- Three needed a year, all in one aeroplane's long top hatch, where they hold a thin curved skin in shape.
- Datum: middle of the pod's top edge.
- Skin's inner face: 172.9 mm wide, 21.2 mm high, upper corners of 15.2 mm radius.
- A 6 mm square stringer runs along each lower corner, against the skin.
- The front bow also holds two round pegs of 3 mm, 40 mm either side of the middle and 15 mm up. They locate the hatch in a bulkhead ahead.
- Leads pass below, up to 6 mm above the datum and 51 mm either side.
- Air can lift the whole hatch with about 35 N; half of that reaches the two pegs.

A flat arch does this, laser-cut from birch plywood, so the outline that shapes the skin comes straight off the machine.

I make it 6 mm thick. That gives a 3 mm peg two diameters of glued length and gives the skin a fair gluing edge. Each peg carries about 9 N, which is little for that joint.

The opening underneath rises to 9 mm, 3 mm above the leads. It leaves a crown 12.2 mm deep, with 4.5 mm of wood below each peg hole and 4.7 mm above. The opening is 144 mm wide with 6 mm corners, so there is a leg of about 14 mm at each side. The stringer's notch takes 6 mm of that at the bottom.

All three bows have the peg holes, though only the front one uses them. One shape is simpler to cut and can't be fitted in the wrong place.

The part in CadQuery (millimetres):

```python
"""Hatch bow."""

import cadquery as cq

PLY = 3
THICK_PLY = 6
SKIN = 0.8
FILM = 0.25
STRINGER = 6
POD_Y = 84
POD_OUT = POD_Y + PLY + FILM
HATCH_H, HATCH_R = 22, 16
HATCH_PEG_Y = 40
HATCH_PEG_H = 15
HATCH_PEG_D = 3

# One half of the bow, from the middle of its top round to the middle of its underside
half = (
    cq.Workplane("XY")
    .moveTo(0, HATCH_H - SKIN)
    .lineTo(POD_OUT - HATCH_R, HATCH_H - SKIN)
    .tangentArcPoint((POD_OUT - SKIN, HATCH_H - HATCH_R), relative=False)
    .lineTo(POD_OUT - SKIN - STRINGER, STRINGER)
    .lineTo(POD_OUT - SKIN - STRINGER, 0)
    .lineTo(72, 0)
    .lineTo(72, 9 - 6)
    .tangentArcPoint((72 - 6, 9), relative=False)
    .lineTo(0, 9)
    .close()
    .moveTo(HATCH_PEG_Y, HATCH_PEG_H)
    .circle(HATCH_PEG_D / 2)
    .extrude(THICK_PLY)
)

bow = half.union(half.mirror("YZ"))

result = bow
```
